Please design the fixed foot of a palletizing robot, 150 a year. Datum: waist axis, z = 0 on the steel plate below, cables entering at −x. The plate has M20 threads at (±190, ±276) and (276, ±190) mm, and 12 mm dowels at (120, ±288). The hollow waist reducer seats at z = 165: 440 mm flange, 355 mm pilot, 16 M12 on 390 mm. Its grease collects below and must drain outside. A cable sleeve seats at z = 140: 76 mm pilot, four M6 on 95 mm. A 40 mm stop pin at (−268, 0), top at z = 276, needs its top 76 mm free to bend. A 16 mm zeroing post, top at z = 262, is pressed 20 mm deep at (0, −242); it is 63 mm long. A 184 mm square connector plate closes the rear, with six M6 at (±82, 0) and (±82, ±82) from its middle, a 130 x 84 mm hatch the top, with four M6 at (±56, ±33). The turning stop dog passes at z = 242. Tilt reaches 12.6 kN m, and the whole 1,205 kg robot is slung by this piece.

The piece must be stiff, hollow for cables and full of seats at different heights. Grey iron, sand-cast round one core, gives all that in one body at 150 a year; it is mainly pressed and bent gently, so it needs no tougher iron.

A sloping skirt with 20 mm walls carries the tilt from the reducer's seat to a 28 mm foot. The reducer stands in a well, whose floor forms the grease sump; an M10 port leads out through the side. Below that floor 117 mm stays open, and 92 mm under the stop pin's socket, so cables can run from the rear window to the middle.

The stop pin's socket is 96 mm deep with about 25 mm of iron round it. Its bay floor is at z = 200, which leaves the 76 mm to bend. The top is milled at z = 238, 4 mm under the dog. Four corner lugs have M20 threads for eyebolts, each taking about 3 kN at an even share. An eyebolt whose collar doesn't sit flat is bent by a slanting sling, and a cast top is too uneven to seat it. So each top has a spot face 45 mm across, for a 40 mm collar. It is 3 mm deep, since a cast face can lie 1 or 2 mm low, and leaves 29 mm of thread. Both pilots are finished in line.

CAD program (CadQuery, mm):

```python
"""Base."""

import math
import cadquery as cq


def polar(length, angle):
    return length * math.cos(math.radians(angle)), length * math.sin(math.radians(angle))


DRAFT = 1.5
BLEND, SMALL_BLEND = 6, 2.5  # in the inside corners of castings; the small one round low bosses
STOCK = 3  # on cast faces that are machined
LEAD_IN = 0.8
BORE_STOCK = 8  # off a cored bore's diameter
BALL_FIT = 0.015
DOWEL_FIT = 0.03
CLAMP_HOLE = 9  # the drains in the well's floor are drilled this wide
PITCH = {3: 0.5, 4: 0.7, 5: 0.8, 6: 1, 8: 1.25, 10: 1.5, 12: 1.75, 16: 2, 20: 2.5}
CLEARANCE = {3: 3.4, 4: 4.5, 5: 5.5, 6: 6.6, 8: 9, 10: 11, 12: 13.5, 16: 17.5, 20: 22}
CORE_DRILL = {3: 2.5, 4: 3.3, 5: 4.2, 6: 5, 8: 6.8, 10: 8.5, 12: 10.2, 16: 14, 20: 17.5}
COUNTERBORE = {4: 8, 5: 9.5, 6: 11, 8: 14.5, 10: 17.5, 12: 20, 20: 36}
PORT, PORT_PITCH, PORT_DEPTH = 10, 1, 10  # a DIN 906 plug, M10x1 taper, closes the sump's drain
WAIST_CASE_BOLTS = (12, 26, 390, 16, 11.25)  # metric size, thread depth, bolt circle, number, first angle
WAIST_CASE_FLANGE = (15, 55)
BASE_R, BASE_H, BASE_SLOPE, BASE_WALL = 292, 215, 8, 20
BASE_TAIL, BASE_TAIL_W = 445, 150  # the skirt runs out to the rear
BASE_SWEEP = [(-30, BASE_H), (-250, 160), (-460, 22)]  # and falls along this curve
FOOT_HALF, FOOT_H = 305, 28
LUG_AT, LUG_SIDE, LUG_H, LUG_TOP, LIFTING_THREAD = 272, 88, 80, 32, 20  # the four corners take M20 eyebolts, to sling the robot by
LUGS = [(i * LUG_AT, j * LUG_AT) for i in (1, -1) for j in (1, -1)]
LUG_SPOT_D, LUG_SPOT = 45, 3  # a flat seat for each eyebolt's collar, which is 40 across
BOX_REAR, BOX_FRONT, BOX_HALF, BOX_H, BOX_SLOPE = 460, 150, 165, 238, 13  # connector housing
WELL_D, WELL_LAND, WELL_BOSS, WAIST_SEAT = 446, 412, 560, 150  # the waist reducer stands in a well, over a sump for its grease
CASE_SEAT, SUMP, WELL_UNDERSIDE, SLEEVE_PAD, SLEEVE_FACE = WAIST_SEAT + WAIST_CASE_FLANGE[0], 137, 117, 118, 140
WAIST_PILOT_SEAT, SLEEVE_PILOT = (355, 17), (76, SLEEVE_FACE - WELL_UNDERSIDE + 1)
WELL_DRAINS, SUMP_DRAIN_L = (431, 4, 45), 104
SUMP_DRAIN = cq.Plane((0, 273, SUMP + 5), (0, 0, 1), (0, 1, 0))
ANCHORS = [(x, y) for x in (190, -190) for y in (276, -276)] + [(276, 190), (276, -190)]
ANCHOR_SPOT = 3
BASE_DOWELS = [(120, 288), (120, -288)]
DOWEL_D = 12
STOP_PIN_R = 268
STOP_PIN_D = 40
STOP_PIN_SEAT = 104
STOP_PIN_BOSS = 46
STOP_PIN_AT, STOP_BAY_FLOOR, STOP_BAY_REAR, STOP_BAY_W = (-STOP_PIN_R, 0), 200, 293, 170  # the bay leaves the pin 76 mm to bend in
STOP_PIN_BORE = (STOP_PIN_D - BALL_FIT, STOP_BAY_FLOOR - STOP_PIN_SEAT)
STOP_PIN_SCREW, STOP_PIN_SCREW_L, STOP_PIN_SCREW_DEPTH = 8, 25, 32  # the pin's fit is light, to spare the socket; a set screw, reached through the connector window, keeps it in
STOP_PIN_SCREW_FACE = cq.Plane((-STOP_PIN_R - STOP_PIN_D / 2 - STOP_PIN_SCREW_L, 0, 150), (0, 1, 0), (-1, 0, 0))
ZERO_POST_R = 242
ZERO_POST_D = 16
ZERO_POST_SEAT = 20
ZERO_POST_BOSS = (15, 4)
ZERO_POST_FACE = (0, -ZERO_POST_R, BASE_H + ZERO_POST_BOSS[1])
PANEL_Z = 134
PANEL_WINDOW = 144
PANEL_SCREWS = [(x, y) for x in (82, -82) for y in (82, 0, -82)]
PANEL = cq.Plane((PANEL_Z * math.tan(math.radians(BOX_SLOPE)) - BOX_REAR, 0, PANEL_Z), (0, -1, 0), (-polar(1, BOX_SLOPE)[0], 0, polar(1, BOX_SLOPE)[1]))
HATCH = cq.Plane((-341, 0, BOX_H), (0, 1, 0), (0, 0, 1))  # a battery for the motors' encoders hangs under the hatch's cover, and is changed with the power on
HATCH_WINDOW = (96, 50)
HATCH_SCREWS = [(x, y) for x in (56, -56) for y in (33, -33)]
HATCH_BOLT = 6
SLEEVE_BOLTS = (6, 14, 95, 4, 45)


def rounded(corners, r):
    """A polygon with all its corners rounded."""
    return cq.Sketch().polygon([*corners, corners[0]]).vertices().fillet(r)


def oblong(xs, ys, r):
    return rounded([(xs[0], ys[0]), (xs[1], ys[0]), (xs[1], ys[1]), (xs[0], ys[1])], r)


def about(centre, size):
    return centre - size / 2, centre + size / 2


def disc(r):
    return cq.Sketch().circle(r)


def drafted(outline, start, end, edge=0, draft=DRAFT):
    """An outline drawn from Z = start to Z = end, narrowing by the draft, with its far edge rounded.

    Those drawn downwards are symmetrical about the X axis.
    """
    way, height = math.copysign(1, end - start), abs(end - start)
    plane = cq.Plane((0, 0, start), (1, 0, 0), (0, 0, way))
    beyond = cq.Workplane(plane).workplane(offset=height).rect(1200, 1200).extrude(10)
    body = cq.Workplane(plane).placeSketch(outline).extrude(height + 1, taper=draft).cut(beyond)
    if edge:
        body = body.faces(">Z" if way > 0 else "<Z").edges().fillet(edge)
    return body


def cylinders(points, d, low, high):
    return cq.Workplane(origin=(0, 0, low)).pushPoints(points).circle(d / 2).extrude(high - low)


def placed(body, points):
    """Copies of a body at the points of a workplane."""
    return points.eachpoint(lambda loc: body.val().moved(loc), True)


def seams(body, *parts):
    """The edges of a body that none of its parts had."""
    old = cq.Compound.makeCompound([edge for part in parts for edge in part.edges().vals()])
    return body.edges().filter(lambda edge: cq.Vertex.makeVertex(*edge.positionAt(0.5).toTuple()).distance(old) > 0.01)


def spun(profile):
    """A turned profile of points (diameter, z)."""
    return cq.Workplane("XZ").polyline([(d / 2, z) for d, z in profile]).close().revolve(360, (0, 0), (0, 1))


def seat(d, depth, faced=0):
    """What is cut for a bore under z = 0, with its lead-in, and for the face round it."""
    mouth = d + 2 * LEAD_IN
    top = [(0, STOCK + 1), (max(faced, mouth), STOCK + 1), *[(faced, 0)] * bool(faced), (mouth, 0)]
    return spun([*top, (d, -LEAD_IN), (d, -depth), (0, -depth)])


def drill_depth(size, depth):
    return depth + 3 * PITCH[size]


def drilled(d, depth):
    return spun([(0, 0), (d, 0), (d, -depth), (0, -depth - 0.3 * d)])


def tap_hole(size, depth):
    core, bottom = CORE_DRILL[size], drill_depth(size, depth)
    return spun([(0, 0), (size, 0), (size, -depth), (core, -depth), (core, -bottom), (0, -bottom - 0.3 * core)])


def screw_hole(size, through, sunk):
    return spun([(0, 0), (COUNTERBORE[size], 0), (COUNTERBORE[size], -sunk), (CLEARANCE[size], -sunk), (CLEARANCE[size], -through), (0, -through)])


def grease_port(depth):
    return spun([(0, 0), (PORT, 0), (PORT, -PORT_DEPTH), (PORT - PORT_PITCH, -PORT_DEPTH), (PORT - PORT_PITCH, -depth), (0, -depth)])


def places(circle, count, start):
    return [polar(circle / 2, start + 360 * k / count) for k in range(count)]


def tap_circle(bolts, z):
    size, depth, *circle = bolts
    return placed(tap_hole(size, depth), cq.Workplane(origin=(0, 0, z)).pushPoints(places(*circle)))


def skirt_plan(wall):
    """A large arc in front and two small ones at the rear, with the lines that touch them."""
    front, rear = BASE_R - wall, 60 - wall
    x, y = 60 - BASE_TAIL, BASE_TAIL_W - 60
    angle = math.degrees(math.atan2(y, x) - math.acos((front - rear) / math.hypot(x, y)))
    fx, fy = polar(front, angle)
    rx, ry = polar(rear, angle)
    mx, my = polar(rear, (angle + 180) / 2)
    return (
        cq.Sketch()
        .arc((fx, -fy), (front, 0.0), (fx, fy))
        .segment((x + rx, y + ry))
        .arc((x + mx, y + my), (x - rear, y))
        .segment((x - rear, -y))
        .arc((x + mx, -y - my), (x + rx, -y - ry))
        .close()
        .assemble()
    )


def base_body(wall=0):
    """Skirt and connector housing; with a wall, the room inside them."""
    sweep_points = [(x + wall * (BASE_H - z) / BASE_H, z - wall) for x, z in BASE_SWEEP]
    above = (
        cq.Workplane("XZ", origin=(0, BASE_R, 0))
        .moveTo(*sweep_points[0])
        .spline(sweep_points[1:], tangents=[(-1, 0), (-1, -1)], includeCurrent=True)
        .lineTo(sweep_points[-1][0], BOX_H)
        .lineTo(sweep_points[0][0], BOX_H)
        .close()
        .extrude(2 * BASE_R)
    )
    skirt = drafted(skirt_plan(wall), 0, BASE_H - wall, 0, BASE_SLOPE).cut(above)
    if not wall:
        skirt = skirt.edges().filter(lambda edge: edge.BoundingBox().zmin > 20 and abs(edge.Center().x - BASE_SWEEP[0][0]) > 1).fillet(14)
    plan = oblong((wall - BOX_REAR, -BOX_FRONT - wall), (wall - BOX_HALF, BOX_HALF - wall), 84 - wall)
    box = drafted(plan, 0, BOX_H + STOCK - wall, 10, BOX_SLOPE)
    body = skirt.union(box)
    if not wall:
        body = seams(body, skirt, box).filter(lambda edge: edge.BoundingBox().zmax > 1).fillet(BLEND)
    return body


def base_bosses():
    """What the room in the base keeps clear of: the reducer's well, the stop's bay and its pin's socket."""
    bay = oblong((-STOP_BAY_REAR - BASE_WALL, 0), about(0, 2 * BOX_HALF), 12)
    return (
        drafted(disc(WELL_BOSS / 2), BOX_H + 7, WELL_UNDERSIDE, 12)
        .add(drafted(bay, BOX_H + 7, STOP_BAY_FLOOR - BASE_WALL, 12))
        .add(drafted(disc(STOP_PIN_BOSS + 3), BOX_H + 7, STOP_PIN_SEAT - 12, 12).translate((*STOP_PIN_AT, 0)))
    )


def base_room():
    hollow, bosses = base_body(BASE_WALL), base_bosses()
    return seams(hollow.cut(bosses), hollow, bosses).fillet(SMALL_BLEND)


def base_casting():
    corners = [(FOOT_HALF, FOOT_HALF), (-FOOT_HALF, FOOT_HALF), (-BOX_REAR - 12, BOX_HALF), (-BOX_REAR - 12, -BOX_HALF), (-FOOT_HALF, -FOOT_HALF), (FOOT_HALF, -FOOT_HALF)]
    body = base_body()
    foot = drafted(rounded(corners, 30), 0, FOOT_H, 6)
    base = seams(body.union(foot), body, foot).filter(lambda edge: edge.Center().z > 10).fillet(BLEND)

    lug = drafted(oblong(about(0, LUG_SIDE), about(0, LUG_SIDE), 14), 0, LUG_H, 6, 3)
    lug_core = drafted(oblong(about(0, LUG_SIDE - 40), about(0, LUG_SIDE - 40), 12), 0, LUG_H - LUG_TOP, 6, 3)
    hatch_window = oblong(about(0, HATCH_WINDOW[0]), about(0, HATCH_WINDOW[1]), 8)
    panel_window = oblong(about(0, PANEL_WINDOW), about(0, PANEL_WINDOW), 16)
    return (
        base.union(placed(lug, cq.Workplane().pushPoints(LUGS)))
        .union(drafted(disc(ZERO_POST_BOSS[0]), -ZERO_POST_SEAT, 0, 2).translate(ZERO_POST_FACE))
        .cut(drafted(oblong((-STOP_BAY_REAR - 1, 0), about(0, STOP_BAY_W + 2), 20), BOX_H + STOCK + 1, STOP_BAY_FLOOR, 3))
        .cut(drafted(disc(WELL_D / 2 + 1.5), BOX_H + STOCK + 1, CASE_SEAT - 2, 3))
        .union(drafted(disc(WELL_LAND / 2), CASE_SEAT - 10, CASE_SEAT + STOCK, 2))
        .cut(drafted(disc((WAIST_PILOT_SEAT[0] - BORE_STOCK) / 2), CASE_SEAT + STOCK + 1, SUMP, 4))
        .union(drafted(disc(SLEEVE_PAD / 2), SUMP - 5, SLEEVE_FACE + STOCK, 2))
        .cut(base_room())
        .cut(placed(lug_core, cq.Workplane().pushPoints(LUGS)))
        .cut(cylinders([(0, 0)], SLEEVE_PILOT[0] - BORE_STOCK, 0, BOX_H))
        .cut(cylinders([STOP_PIN_AT], STOP_PIN_D - BORE_STOCK, 0, BOX_H))
        .cut(cq.Workplane(HATCH).workplane(offset=-BASE_WALL - 4).placeSketch(hatch_window).extrude(BASE_WALL + 4 + STOCK + 1))
        .cut(cq.Workplane(PANEL).workplane(offset=-BASE_WALL - 4).placeSketch(panel_window).extrude(BASE_WALL + 4 + 1))
    )


result = (
    base_casting()
    .cut(cq.Workplane(origin=(0, 0, BOX_H)).rect(1200, 1200).extrude(20))
    .cut(seat(*WAIST_PILOT_SEAT, WELL_LAND + 4).translate((0, 0, CASE_SEAT)))
    .cut(tap_circle(WAIST_CASE_BOLTS, CASE_SEAT))
    .cut(seat(*SLEEVE_PILOT, SLEEVE_PAD + 4).translate((0, 0, SLEEVE_FACE)))
    .cut(tap_circle(SLEEVE_BOLTS, SLEEVE_FACE))
    .cut(cylinders(places(*WELL_DRAINS), CLAMP_HOLE, 0, CASE_SEAT))
    .cut(placed(grease_port(SUMP_DRAIN_L), cq.Workplane(SUMP_DRAIN)))
    .cut(cylinders(LUGS, LIFTING_THREAD, LUG_H - LUG_TOP - 1, LUG_H))
    .cut(cylinders(LUGS, LUG_SPOT_D, LUG_H - LUG_SPOT, LUG_H + 1))
    .cut(placed(screw_hole(20, FOOT_H, ANCHOR_SPOT), cq.Workplane(origin=(0, 0, FOOT_H)).pushPoints(ANCHORS)))
    .cut(cylinders(BASE_DOWELS, DOWEL_D + 0.02, 0, FOOT_H))
    .cut(seat(*STOP_PIN_BORE).translate((*STOP_PIN_AT, STOP_BAY_FLOOR)))
    .cut(drilled(ZERO_POST_D - DOWEL_FIT, ZERO_POST_SEAT).translate(ZERO_POST_FACE))
    .cut(placed(tap_hole(STOP_PIN_SCREW, STOP_PIN_SCREW_DEPTH), cq.Workplane(STOP_PIN_SCREW_FACE).workplane(offset=4)))
    .cut(placed(tap_hole(HATCH_BOLT, BASE_WALL), cq.Workplane(HATCH).pushPoints(HATCH_SCREWS)))
    .cut(cq.Workplane(PANEL).pushPoints(PANEL_SCREWS).circle(3).extrude(BASE_WALL + 6, both=True))
)
```
